Each drive wheel of a warehouse robot slides up and down on two upright shafts, and this part ties the shafts' free tops together over the wheel and takes the push of the two springs around them. Taking the wheel's axle at mid-travel as datum, the shafts are 20 mm h6, stand 112 mm in front of and behind it, and end 104 mm above it with an M8 thread in each end; the spring seats, 46 mm across, bear upward at 95 mm with 254 N each, or 295 N with the wheel fully up. The tyre below rises to 90 mm and a cover sheet lies at 126 mm, the air is dry and dusty, and 200 are needed a year.

There are 36 mm between the risen tyre and the cover, and the springs bear at 95 mm, so the part must be a flat bar. I take aluminium, 40 × 20 mm and 268 mm long, which weighs under 0.6 kg. It leaves 5 mm over the tyre and 11 mm under the cover.

The springs sit round the shafts, so their push goes straight into the shaft screws and hardly bends the bar. What matters is that the shafts stay parallel, or the wheel binds. Each shaft enters a 20.02 mm seat, 9 mm deep, with a 0.5 mm lead-in. Both seats are milled in one clamping, which fixes their 224 mm distance and their direction together.

Above each seat 11 mm of metal remains. A countersunk M8 screw goes down through it into the shaft, and its head stays below the surface. The bar runs 22 mm past each shaft's axis.

The part in build123d (millimetres):

```python
"""Spring beam."""

from functools import cache
from build123d import *

SIDES = (-1, 1)
DOWN = (0, 0, -1)
STANDING = (Align.CENTER, Align.CENTER, Align.MIN)
HANGING = (Align.CENTER, Align.CENTER, Align.MAX)
CLEAR = {3: 3.4, 4: 4.5, 5: 5.5, 6: 6.6, 8: 9.0, 12: 13.0}
SUNK_HOLE = 2.3
LEAD_IN = 0.5
SLIDE_Y = 112
SLIDE_SEAT = 20.02
SPRING_BEAM = (40, 268, 20)
SPRING_BEAM_SUNK = 9


def level(z):
    return Plane.XY.offset(z)


def face(origin, normal, x_dir=None):
    return Plane(origin=origin, x_dir=x_dir or ((0, 1, 0) if abs(normal[0]) > 0.9 else (1, 0, 0)), z_dir=normal)


def holes(plane, points, d, depth):
    with Locations(plane), Locations(*points):
        Cylinder(d / 2, depth, align=HANGING, mode=Mode.SUBTRACT)


def lead_ins(plane, points, d, size=LEAD_IN):
    with Locations(plane), Locations(*points):
        Cone(d / 2, d / 2 + size, size, align=HANGING, mode=Mode.SUBTRACT)


def seats(plane, points, d, depth):
    holes(plane, points, d, depth)
    lead_ins(plane, points, d)


def countersunk(plane, points, d, depth):
    holes(plane, points, CLEAR[d], depth)
    lead_ins(plane, points, CLEAR[d], (SUNK_HOLE * d - CLEAR[d]) / 2)


UNDERSIDE = face((0, 0, 0), DOWN)
SLIDE_SEATS = [(0, s * SLIDE_Y) for s in SIDES]


@cache
def make_spring_beam():
    """Keeps the two shafts parallel, and bears the springs. The origin is the middle of its underside, 95 mm above the axle at mid-travel; y runs from shaft to shaft."""
    with BuildPart() as part:
        Box(*SPRING_BEAM, align=STANDING)
        seats(UNDERSIDE, SLIDE_SEATS, SLIDE_SEAT, SPRING_BEAM_SUNK)
        countersunk(level(SPRING_BEAM[2]), SLIDE_SEATS, 8, SPRING_BEAM[2])
    return part.part


result = make_spring_beam()
```
